- One side of a slip clutch in a drain robot's axle. A bevel gear turns on this part whenever the clutch slips.
- Axle: 14.97 mm journal, ending at a flange of 20.8 mm diameter.
- Gear: hardened steel with a plain 17 mm bore through a ground web 1.3 mm thick. On the flange's side the web lies in a recess of 21.4 mm diameter, and the bore has a 0.2 mm chamfer.
- A spring pushes the web toward the flange with 620 N, through a bronze plate with a D-shaped bore of 15.2 mm. All of that force must pass through the rubbing face.
- The clutch slips at 1.2 N m over two faces, in grease, mainly when the robot is hauled back by rope.
- Axial space is scarce.
- Quantity: 200 a year.

The gear needs both a bearing on the axle and a friction face against the flange. One turned piece does both and saves a loose washer. Phosphor bronze runs well against hardened steel in grease.

The flange is 20.8 mm in diameter, like the axle's, so it is backed all over and clears the gear's recess by 0.3 mm all round. It is only 0.5 mm thick, which is enough because it is purely squeezed: 620 N over about 100 mm² is 6 MPa.

The sleeve is 16.97 mm outside and 15 mm inside, a running fit in the gear. It is 1.2 mm long against the web's 1.3 mm. Were it longer than the web, the plate on the other side would press on the sleeve and the clutch would lose its grip. A small chamfer in the bore clears the corner at the axle's flange.

The part in build123d (millimetres):

```python
"""Clutch bush. The bevel wheel turns on its sleeve and rubs on its flange, which lies on z = 0."""

from build123d import *

NOSE_EDGE = 0.2
SLIP = 0.03  # comes off a shaft or spigot that is pushed in by hand
GEAR_BORE = 17
GEAR_WEB = 1.3
CLUTCH_D = 15
CLUTCH_FLANGE_D = 20.8
LINING = 0.5
SLEEVE_SHORT = 0.1


def section(points):
    """A half section through the Z axis, from (radius, height) corners."""
    with BuildSketch(Plane.XZ) as half:
        with BuildLine():
            Polyline(*points, close=True)
        make_face()
    return half.sketch


inside, sleeve, flange, end, edge = CLUTCH_D / 2, (GEAR_BORE - SLIP) / 2, CLUTCH_FLANGE_D / 2, SLEEVE_SHORT - GEAR_WEB, NOSE_EDGE
with BuildPart() as bush:
    revolve(section([(inside, end), (sleeve, end), (sleeve, 0), (flange, 0), (flange, LINING), (inside + edge, LINING), (inside, LINING - edge)]), Axis.Z)

result = bush.part
```
